The fixed half of a small outrunner motor needs its backbone: it stands on a quadcopter's arm, centres the stator and carries the shaft's bearings. Heights count from the arm. Two 4 x 9 x 4 bearings sit at 0.2 to 4.2 and 8.5 to 12.5; the stator pack, bore 10.63 and 5 mm high, sits from 6 upward and is bonded. The rotor's skirt, 27.5 mm outside, ends at 4.4, and the winding at about 4.5. M3 screws come up through the arm on a cross of 16 and 19 mm and reach 3.5 mm in. Three 1.5 mm leads must get out along the arm. The rotor pulls up with 6.5 N, the stator reacts 0.13 N m, a crash adds 50 N, and the air gap is only 0.25 mm. 2,000 a year.

With a 0.25 mm air gap, bearings and stator must share one axis. So the part is turned from 7075 bar, and both bearing seats and the stator's seat are cut in one chucking, within 0.02 mm.

A flange 26 mm wide and 3.5 thick leaves 0.9 mm under the rotor's skirt and gives the M3 screws threads through its full thickness; their tips end flush, clear of the winding. The tube is 10.6 mm outside, with a step to 11.8 that sets the stator's height. Inside, the bearings press in from both ends against shoulders of 8 mm bore, so the rotor's pull lands on metal. The bond sees 0.13 N m / 5.3 mm = 25 N over 166 mm², or 0.15 MPa.

Four curved windows are milled through the flange. A way 5.6 wide and 2 high runs from one of them to the rim and lets the leads out under the flange.

CAD program (OpenSCAD, mm):

```openscad
// Motor base. The leads leave toward -x.

$fn = 96;
eps = 0.01;

M3 = 3;
// the usual cross of 22 mm motors
MOUNT_SHORT = 16;
MOUNT_LONG = 19;
BASE_D = 26;
BASE_T = 3.5;
BASE_EDGE = 0.4;
BASE_WINDOW_R = 9;
BASE_WINDOW_W = 4.4;
BASE_WINDOW_SWEEP = 22;
LEAD_WAY_W = 5.6;
LEAD_WAY_H = 2;
BEARING_D = 9;
BEARING_W = 4;
BEARING_SEAT_D = BEARING_D - 0.01;  // the seat is 9 N7
LEAD_IN = 0.3;
SEAT_EDGE = 0.2;
LOW_BEARING_Z = 0.2;
TUBE_TOP = 12.5;
TUBE_D = 10.6;
TUBE_STEP_D = 11.8;
BEARING_STOP_D = 8;
HIGH_BEARING_Z = TUBE_TOP - BEARING_W;
STATOR_Z = 6;

function polar(radius, angle) = radius * [cos(angle), sin(angle)];

module arc_slot(radius, start, sweep, width, steps = 12) {
    angles = [for (i = [0:steps]) start + sweep * i / steps];
    polygon(concat(
        [for (a = angles) polar(radius + width / 2, a)],
        [for (i = [steps:-1:0]) polar(radius - width / 2, angles[i])]
    ));
    for (a = [start, start + sweep])
        rotate(a) translate([radius, 0]) circle(d = width);
}

MOUNT_PLACES = [for (k = [0:3]) polar((k % 2 == 1 ? MOUNT_SHORT : MOUNT_LONG) / 2, 45 + 90 * k)];

module base_window(k) {
    arc_slot(BASE_WINDOW_R, 90 * k - BASE_WINDOW_SWEEP / 2, BASE_WINDOW_SWEEP, BASE_WINDOW_W);
}

r = BASE_D / 2;
seat = BEARING_SEAT_D / 2;
stop = BEARING_STOP_D / 2;
low_stop = LOW_BEARING_Z + BEARING_W;

module base() {
    difference() {
        // A half section through (radius, z), revolved about z.
        rotate_extrude()
            polygon([
                [seat + SEAT_EDGE, 0],
                [r - BASE_EDGE, 0],
                [r, BASE_EDGE],
                [r, BASE_T - BASE_EDGE],
                [r - BASE_EDGE, BASE_T],
                [TUBE_STEP_D / 2, BASE_T],
                [TUBE_STEP_D / 2, STATOR_Z],
                [TUBE_D / 2, STATOR_Z],
                [TUBE_D / 2, TUBE_TOP - LEAD_IN],
                [TUBE_D / 2 - LEAD_IN, TUBE_TOP],
                [seat + SEAT_EDGE, TUBE_TOP],
                [seat, TUBE_TOP - SEAT_EDGE],
                [seat, HIGH_BEARING_Z],
                [stop, HIGH_BEARING_Z],
                [stop, low_stop],
                [seat, low_stop],
                [seat, SEAT_EDGE]
            ]);

        for (k = [0:3])
            translate([0, 0, -eps])
                linear_extrude(BASE_T + 2 * eps) base_window(k);

        translate([-BASE_WINDOW_R - r, -LEAD_WAY_W / 2, -eps])
            cube([r, LEAD_WAY_W, LEAD_WAY_H + eps]);

        for (p = MOUNT_PLACES)
            translate([p[0], p[1], -eps])
                cylinder(d = M3, h = BASE_T + 2 * eps);
    }
}

base();
```
